Six geared motors turn the three outer axes of a camera turret, two on each axis. One pinion is to suit them all. Datum: the underside of the floor that carries the motor, with height toward the motor.

- Motor shaft: 10 mm, ending 13 mm below the datum, with a 3 mm cross hole 1.2 mm above it.
- The motor is lowered into a 28 mm hole in the floor with its pinion on. Its own pilot ends 4.5 mm above the datum.
- Gears: aluminium, module 1.25, 20 degrees, with 96, 120 or 156 teeth, from 2 to 12 mm below the datum. Their centre distances are 71.25, 86.25 and 108.75 mm.
- Torque: up to 11.7 N m, reversing, at up to 210 rpm.
- No slip on the shaft is allowed.
- Volume: 180 a year.

All three centre distances ask for 18 teeth. The tips then measure 25 mm and pass the 28 mm hole with 1.5 mm to spare all round.

Every tooth here works far more often than one of the gear's, and the force is 11.7 / 0.01125 = 1,040 N. Over the gear's 10 mm face that is about 270 MPa at the root. So the pinion is 42CrMo4, hobbed and hardened, with its bore ground afterwards to true it to the shaft. The teeth are 12 mm long and overlap the gear at both ends.

A set screw could slip under reversing torque. A 3 mm spring pin through shaft and hub carries 1.2 kN at each of its two shear faces. The hub for it is 18 mm across, so a 16 mm pin stays inside, and it ends 0.3 mm short of the motor's pilot.

The model, in build123d:

```python
"""Pinion."""

import math
from build123d import *

MODULE, PINION_TEETH, BACKLASH = 1.25, 18, 0.06
PINION_BOTTOM, PINION_TOP, PINION_HUB, PINION_HUB_R, CROSS_PIN, CROSS_PIN_Z = -13, -1, 4.2, 9, (3, 16), 1.2
MOTOR_SHAFT_R = 5


def polar(radius, angle):
    return radius * math.cos(math.radians(angle)), radius * math.sin(math.radians(angle))


def corners(points):
    """The outline through points (r, z) or (r, z, chamfer)."""
    out = []
    for k, (r, z, *chamfer_size) in enumerate(points):
        for other in (points[k - 1], points[(k + 1) % len(points)]) if chamfer_size else ():
            part = chamfer_size[0] / math.dist((r, z), other[:2])
            out.append((r + (other[0] - r) * part, z + (other[1] - z) * part))
        out += [] if chamfer_size else [(r, z)]
    return out


def half_section(points):
    """The face that a turned piece is revolved from."""
    return Face(Wire.make_polygon([(r, 0, z) for r, z in corners(points)]))


class Drilled(BasePartObject):
    """A hole that goes down from its place, through steps (diameter, depth)."""

    def __init__(self, *steps, above=0):
        points, top = [(0, above)], above
        for d, depth in steps:
            points, top = points + [(d / 2, top), (d / 2, -depth)], -depth
        super().__init__(Solid.revolve(half_section(points + [(0, top)]), 360, Axis.Z), mode=Mode.SUBTRACT)


def toothed(teeth):
    """The outline of an involute spur gear with a tooth on +X."""
    pitch = MODULE * teeth / 2
    base, tip, root = pitch * math.cos(math.radians(20)), pitch + MODULE, pitch - 1.25 * MODULE
    involute = lambda r: math.degrees(math.tan(a := math.acos(min(base / r, 1))) - a)
    half = lambda r: 90 / teeth - math.degrees(BACKLASH / 2 / pitch) + involute(pitch) - involute(r)
    flank, edges = (max(base, root), pitch, tip), []
    for middle in (k * 360 / teeth for k in range(teeth)):
        rising, falling = ([polar(r, middle + side * half(r)) for r in flank] for side in (-1, 1))
        feet = [polar(root, middle + side * half(root)) for side in (-1, 1)]
        edges += [Edge.make_three_point_arc(*rising), Edge.make_line(rising[2], falling[2]), Edge.make_three_point_arc(*falling[::-1]),
                  Edge.make_line(feet[1], polar(root, middle + 360 / teeth - half(root)))]
        edges += [Edge.make_line(feet[0], rising[0]), Edge.make_line(falling[0], feet[1])] if base > root else []
    return Face(Wire(edges))


def pinion_profile():
    tip = MODULE * (PINION_TEETH / 2 + 1)
    return [(0, PINION_BOTTOM), (tip, PINION_BOTTOM), (tip, PINION_TOP), (PINION_HUB_R, PINION_TOP), (PINION_HUB_R, PINION_HUB, 0.3), (0, PINION_HUB)]


with BuildPart() as pinion:
    extrude(Plane.XY.offset(PINION_BOTTOM) * toothed(PINION_TEETH), amount=PINION_TOP - PINION_BOTTOM, dir=(0, 0, 1))
    revolve(half_section([(0, PINION_TOP), *pinion_profile()[3:]]), Axis.Z)
    with Locations((0, 0, PINION_HUB)):
        Drilled((2 * MOTOR_SHAFT_R, PINION_HUB - PINION_BOTTOM))
    with Locations(Pos(PINION_HUB_R, 0, CROSS_PIN_Z) * Rot(0, 90, 0)):
        Drilled((CROSS_PIN[0], 2 * PINION_HUB_R))

result = pinion.part
```
